Needed: a bumper between a steel stop nut and the aluminium end of an air cylinder, 10,000 a year.

- Datum: the nut's front face, 35 mm across. Behind it is a 26 mm seat, 6 mm deep, with a 27 mm groove from 3.4 to 5.4 mm deep. The bumper is pushed in by hand and must stay there.
- A 20 mm rod runs through the middle.
- The cylinder's end is a flat ring, from 23.9 to 33 mm across. With the stroke at its longest it comes to 6 mm in front of the datum and must not touch.
- Each blow brings 1 J while air pushes with up to 1,649 N, which then stays on.
- Indoors, 0 to 60 °C, a little oil.

It must absorb blows for years without crumbling, so I mould it in polyurethane of about 95 Shore A. The flange is 5 mm thick, which leaves 1 mm free at the longest stroke.

Its front face, inside the rounded edge, runs from 24 to 32.8 mm, so all 390 mm² lands on the ring. The steady push is then 4.2 MPa, and at a modulus near 30 MPa it squeezes the flange 0.7 mm. A 1 J blow against that push should take about 1.9 mm and peak near 4.4 kN; both need testing.

A 26 mm collar stands on the floor of the seat, so the inner part of the flange is backed too. A bead 0.4 mm high snaps into the groove. It stands on the outside of the collar, so the mould must draw its core out of the bore first; the collar can then give inward by 0.4 mm all round, about 3% of its diameter, and the bead strips out of the cavity. The 23 mm bore clears the rod by 1.5 mm, and 1° of draft frees the part.

The part in CadQuery (millimetres):

```python
"""Bumper. Polyurethane of 95 Shore A; z = 0 is the face that lies on the stop nut, and the whole of the other face lands on the ring at the cylinder's end."""

import math
import cadquery as cq

EDGE = 0.5  # broken edges and lead-in chamfers
STOP_NOSE_D = 35
BUMPER_BORE, BUMPER_T, BUMPER_R = 23, 5, 1
COLLAR_D, COLLAR_L = 26, 6  # the bumper's collar, which stands on the floor of its seat
BEAD_H, BEAD_L = 0.4, 2.6  # snaps into the stop nut
MOULD_DRAFT = 1
BEAD_AT = COLLAR_L - BEAD_L


def slope(length, angle):
    """What a cone of that half angle gains in diameter over a length."""
    return 2 * length * math.tan(math.radians(angle))


def half_section(*corners):
    """A sketch to revolve about z, from corners given as (diameter, z)."""
    return cq.Workplane("XZ").polyline([(d / 2, z) for d, z in corners]).close()


front = STOP_NOSE_D - slope(BUMPER_T, MOULD_DRAFT)
bumper = half_section(
    (BUMPER_BORE, -BUMPER_T), (front, -BUMPER_T), (STOP_NOSE_D, 0), (COLLAR_D, 0), (COLLAR_D, BEAD_AT),
    (COLLAR_D + 2 * BEAD_H, BEAD_AT + BEAD_H), (COLLAR_D - BEAD_H, COLLAR_L),
    (BUMPER_BORE + slope(BUMPER_T + COLLAR_L, MOULD_DRAFT), COLLAR_L),
).revolve(360, (0, 0, 0), (0, 1, 0))
bumper = bumper.faces("<Z").edges(cq.selectors.RadiusNthSelector(-1)).fillet(BUMPER_R)
bumper = bumper.faces("<Z").edges(cq.selectors.RadiusNthSelector(0)).chamfer(EDGE)

result = bumper
```
